- Two flat links drive the crank of a robot's leg joint, one on each side of the middle plane. This part ties them together at the crank, so that they swing as one.
- Links: 6 mm thick, bores of 14 mm, inner faces 17 mm either side of the middle plane.
- A 12 mm f7 pin (0.03 mm under size) runs through both links along the bores' axis and must slide in by hand.
- The crank's two cheeks stand 23.4 mm either side of the middle plane.
- Load: up to 17 kN across the axis, shared by both links, reversing, while the joint swings through 140°.
- Fitters have a small press.
- Needed: 400 a year, for indoor use.

A tube with two shoulders does the whole job. It is turned from 42CrMo4 bar, then drilled, reamed and blackened.

The middle is 34 mm long and 15.5 mm in diameter, which sets the links' distance on shoulders 0.74 mm high. The ends are 14.02 mm, so each presses into its link with 0.02 mm of interference and the two can't twist against each other. The whole length is 46 mm, flush with the links' outer faces and 0.4 mm clear of each cheek.

With 8.5 kN a side, the link presses on its seat with 8,500 / (14 × 6) = 101 MPa, and the seat on the pin with 118 MPa.

The weak point is the 1 mm wall at the ends. Pressed into a steel eye 22 mm across, the bore closes by about 0.015 mm. The pin is drawn 0.03 mm under size, but f7 allows as little as 0.016 mm, so a pin can jam there. Once both links are pressed on, the bore must be reamed through to 12 mm again.

CAD program (build123d, mm):

```python
"""Crank spacer 70. Pressed into both couplers, which it makes one link; the crank's pin slides through it."""

from types import SimpleNamespace as Sizes
from build123d import *

LEAD_IN = 0.4
SEAT_UNDER = 0.02  # interference of each end in its link, on the diameter
BOARD = 1.6
WIPER = 2


def linear_sizes(family, stroke, **own):
    a = Sizes(**{**vars(family), **own}, stroke=stroke)
    a.z_cap = a.eye + a.cell[1]
    a.z_board = a.z_cap + a.wall + a.room + BOARD
    a.z_shell = a.z_board + 5
    a.z_stator = a.z_shell + 6
    screw, motor = a.z_shell + 3 + a.roller[1] + stroke + 2, a.z_stator + a.stator[2] + 1 + a.brake[0] + 4 + a.main[2] + a.lock
    a.z_end = max(screw, motor)
    a.z_front = a.z_end - a.lock
    a.z_main = a.z_front - a.main[2]
    a.z_brake = a.z_main - 4 - a.brake[0]
    a.z_guide = a.z_end + 1
    a.z_nose = a.z_guide + a.guide[1] + WIPER + 1
    a.z_tip = a.z_nose + 1
    a.closed = a.z_tip + a.eye
    return a


L70 = Sizes(d=70, waist=61, pcd=63, screw=4, stator=(56, 39, 85), nut=32, main=(35, 55, 10), rear=(30, 37, 4), lock=6, guide=(21, 8), rod=15, shank=None, roller=(5, 30), brake=(22, 3),
            lead=3, eye=22, cell=(30, 14), stud=(16, 1.5), tip=(10, 11), wall=8, room=10, board=47, pins=41, notch=23, rated=4000, peak=8200, speed=200, efficiency=0.78)
THIGH_DRIVE = linear_sizes(L70, 100)
LEG_BAR = Sizes(drive=THIGH_DRIVE, anchor=(26, 300), pivot=(-18, 30), crank=(26, 22), rocker=94, coupler=65, pin=12, hub=10.5, bow=(33, 7.5, 8.5, 10), eye=(14, 14),
                rocker_y=16.7, coupler_y=(17, 23), cheek_y=(23.4, 34.4), plate_y=(36, 46), axle=20, cheek=19, slot=36, bushes=(17, 10), lever=(34.7, 45.3))


def spin(*steps, edge=LEAD_IN, mode=Mode.ADD):
    """Revolves a profile of (diameter, z) about z, with a lead-in chamfer on each square outside edge."""
    points = [Vector(d / 2, 0, z) for d, z in steps]
    points = [p for k, p in enumerate(points) if (p - points[k - 1]).length > 1e-6]
    sense = sum(a.cross(b).Y for a, b in zip(points, points[1:] + points[:1]))
    profile = []
    for before, p, after in zip(points[-1:] + points, points, points[1:] + points[:1]):
        a, b = p - before, after - p
        outside = edge and p.X > 0 and a.cross(b).Y * sense > 0 and abs(a.dot(b)) < 1e-6 and min(a.length, b.length) > 2.2 * edge
        profile += [p - a.normalized() * edge, p + b.normalized() * edge] if outside else [p]
    revolve(Face(Wire.make_polygon(profile)), Axis.Z, mode=mode)


def bush_d(pin):
    return pin + (3 if pin >= 20 else 2)


bar = LEG_BAR

(inner, outer), spigot, d = bar.coupler_y, bush_d(bar.pin) + SEAT_UNDER, bush_d(bar.pin) + 1.5
with BuildPart() as spacer:
    spin((bar.pin, -outer), (spigot, -outer), (spigot, -inner), (d, -inner), (d, inner), (spigot, inner), (spigot, outer), (bar.pin, outer), edge=0.2)

result = spacer.part
```
